All supplies enter the robot through one plate at the back of its pedestal. Take the middle of the opening there as zero: it is 210 mm wide and 94 high. Six M5 threads lie round it, at 0 and ±100 mm across and ±56 mm up and down. The machined iron face reaches 118.5 mm to each side, 64 up and 65 down. A rubber gasket lies in a recess inside the screws.

The plate carries:
- two lever connectors, each with a 35 × 60 mm cut-out and M4 screws on 32 × 83 mm; the levers are 57 mm wide and reach 50.5 mm up and down
- a gripper socket: 21 mm hole, M3 screws on a 23 mm square, 30 mm flange
- an M16 air union
- inside, a 56 × 84 mm circuit board with holes on 48 × 76 mm

Where they sit is up to you. The plate must earth the pedestal, and fitters plug heavy cables in and out.

It is a flat piece full of cut-outs, so it is laser-cut from S235, and the small holes are then drilled and tapped in a jig. The sheet is 4 mm thick: an M4 thread gets nearly six turns in it, so the connectors need no nuts behind.

The two lever connectors stand 64 mm apart, which leaves 7 mm between their levers, and at mid-height, where the levers pass just inside the M5 heads. Next to them come the gripper socket and, below it, the air union. The board hangs behind the remaining end on four self-clinching standoffs, 2 mm inside the opening's edge.

Earth goes through the plate itself. Its inner face stays bare and bears on the iron round the screws, as the gasket lies inside them. An M4 thread on that face takes the earth wire.

At 236 × 127 mm the outline stays just within the machined face.

The model, in FreeCAD:

```python
"""Connector plate, seen from outside: x to the right, y up from the floor, so the middle of the opening lies at (0, 84). z = 0 is the inner face."""

import FreeCAD as App
import Part
from FreeCAD import Vector

BOX_WIDTH = 240
BOX_BOTTOM = 19
BOX_TOP = 148
PANEL_SHEET = 4
PANEL_Z = 84
POWER_INLET_Y, SIGNAL_INLET_Y, USER_INLET, AIR_INLET, EARTH_POINT = 82, 18, (-28, 104), (-28, 64), (52, 122)
BOARD_Y = -75
BOARD_HOLES = (48, 76)
CLEARANCE = {3: 3.4, 4: 4.5, 5: 5.5, 6: 6.6, 8: 9, 10: 11, 12: 13.5}


def corners(width, height, about=(0, 0)):
    return [(about[0] + i * width / 2, about[1] + j * height / 2) for i, j in ((1, 1), (-1, 1), (-1, -1), (1, -1))]


def oblong(u0, u1, v0, v1, radius, z0, z1):
    """A block from z0 to z1 with rounded upright edges."""
    block = Part.makeBox(u1 - u0, v1 - v0, z1 - z0, Vector(u0, v0, z0))
    upright = [e for e in block.Edges if e.BoundBox.XLength < 0.01 and e.BoundBox.YLength < 0.01]
    return block.makeFillet(radius, upright)


def pierced(shape, *holes):
    """A plate less round holes, given as (diameter, places), and less other solids."""
    cuts = []
    for hole in holes:
        if isinstance(hole, tuple):
            d, places = hole
            cuts += [Part.makeCylinder(d / 2, PANEL_SHEET + 2, Vector(u, v, -1)) for u, v in places]
        else:
            cuts.append(hole)
    return shape.cut(cuts)


PANEL_SCREWS = [(y, PANEL_Z + z) for y in (-100, 0, 100) for z in (-56, 56)]


def seen_from_behind(points):
    return [(-y, z) for y, z in points]


INLET_HOLE, INLET_PITCH, SOCKET_HOLE, SOCKET_PITCH, AIR_HOLE = (35, 60), (32, 83), 21, 23, 16.5  # size 10B bulkhead housing; M16 air union
INLETS = seen_from_behind([(POWER_INLET_Y, PANEL_Z), (SIGNAL_INLET_Y, PANEL_Z)])
USER_SOCKET, AIR_UNION, EARTH_AT, BOARD_AT = seen_from_behind([USER_INLET, AIR_INLET, EARTH_POINT, (BOARD_Y, PANEL_Z)])
PANEL_OUTLINE = (-BOX_WIDTH / 2 + 2, BOX_WIDTH / 2 - 2, BOX_BOTTOM + 1, BOX_TOP - 1, 4)
INLET_THREADS = (4, [p for at in INLETS for p in corners(*INLET_PITCH, at)])
SOCKET_THREADS = (3, corners(SOCKET_PITCH, SOCKET_PITCH, USER_SOCKET))
EARTH_THREAD = (4, [EARTH_AT])
STANDOFF_HOLES = (4.2, corners(*BOARD_HOLES, BOARD_AT))


def connector_plate_blank():
    windows = [oblong(u - INLET_HOLE[0] / 2, u + INLET_HOLE[0] / 2, v - INLET_HOLE[1] / 2, v + INLET_HOLE[1] / 2, 2, -1, PANEL_SHEET + 1) for u, v in INLETS]
    return pierced(oblong(*PANEL_OUTLINE, 0, PANEL_SHEET), (CLEARANCE[5], PANEL_SCREWS), (SOCKET_HOLE, [USER_SOCKET]), (AIR_HOLE, [AIR_UNION]), *windows)


result = pierced(connector_plate_blank(), INLET_THREADS, SOCKET_THREADS, EARTH_THREAD, STANDOFF_HOLES)
Part.show(result)
```
